- Job: drives the cutterhead of a jointer from a cogged V-belt of A section (AX, 13 x 8 mm).
- Speed: the motor turns at 3,450 rpm with a pulley 87 mm outside. The head should run at 4,650 to 4,900 rpm.
- Torque: 3 N·m at worst, when starting or jammed.
- Shaft: 16 mm, ending 23 mm outside the belt's mid-plane, with a 5 x 5 x 28 mm round-ended key. The key's top is 10 mm from the axis, and its middle lies 6 mm outside the belt's plane.
- Room around the axis: 34.5 mm above and 38 mm to each side. Along it: 21 mm inward and 28 mm outward from the belt's plane.
- Must come off the shaft for service.
- Wood dust, indoors. 1,500 a year.

The speed fixes the diameter. The belt's pitch line lies where the groove is 11 mm wide, about 2.8 mm inside the rim, so the pitch diameters are 81.4 mm on the motor and 57.4 mm here. With 63 mm outside, the head turns at 3,450 x 81.4 / 57.4 = 4,890 rpm, less 1 to 2% for slip, which is in the upper part of the range. A plain A belt would soon crack on so small a pulley, but a cogged one bends round it. The 63 mm leaves 3 mm under the cover above.

I turn it from 6061-T6 bar, which keeps the weight on the overhanging shaft low. The key presses on the keyway with 3 N·m / 8 mm = 375 N. Over 2 x 23 mm that is about 8 MPa, which is light for this alloy.

The groove has an included angle of 34 degrees and is 12 mm deep, so the 8 mm belt wedges on its sides and never touches the bottom. The metal between the groove's root and the keyway is 9 mm thick.

A 36 mm hub extends outward, flush with the shaft's end. An M6 set screw in it presses on the key, and can be reached beside the belt. The keyway is broached right through.

CAD program (OpenSCAD, mm):

```openscad
// Head pulley.

$fn = 96;

HEAD_PULLEY_D = 63;
GROOVE_W = 12.7;
GROOVE_DEPTH = 12;
GROOVE_ANGLE = 17;
RIM = 9;
HUB_END = 23;
HUB_D = 36;
BORE = 16;
KEY = 5;
KEY_TOP = 10.3;
SCREW_D = 6;
eps = 0.01;

function vee(depth) = GROOVE_W / 2 - depth * tan(GROOVE_ANGLE);

r = HEAD_PULLEY_D / 2;
root = r - GROOVE_DEPTH;

module wheel() {
    rotate_extrude()
        polygon([
            [BORE / 2, -RIM], [r - 0.5, -RIM], [r, 0.5 - RIM],
            [r, -vee(0)], [root, -vee(GROOVE_DEPTH)], [root, vee(GROOVE_DEPTH)], [r, vee(0)],
            [r, RIM], [HUB_D / 2, RIM], [HUB_D / 2, HUB_END - 1], [HUB_D / 2 - 1, HUB_END], [BORE / 2, HUB_END],
        ]);
}

module keyway() {
    translate([0, -KEY / 2, -RIM - eps])
        cube([KEY_TOP, KEY, RIM + HUB_END + 2 * eps]);
}

// M6 set screw, through the hub wall into the keyway
module screw_hole() {
    translate([0, 0, (RIM + HUB_END) / 2])
        rotate([0, 90, 0])
            cylinder(d = SCREW_D, h = HUB_D);
}

difference() {
    wheel();
    keyway();
    screw_hole();
}
```
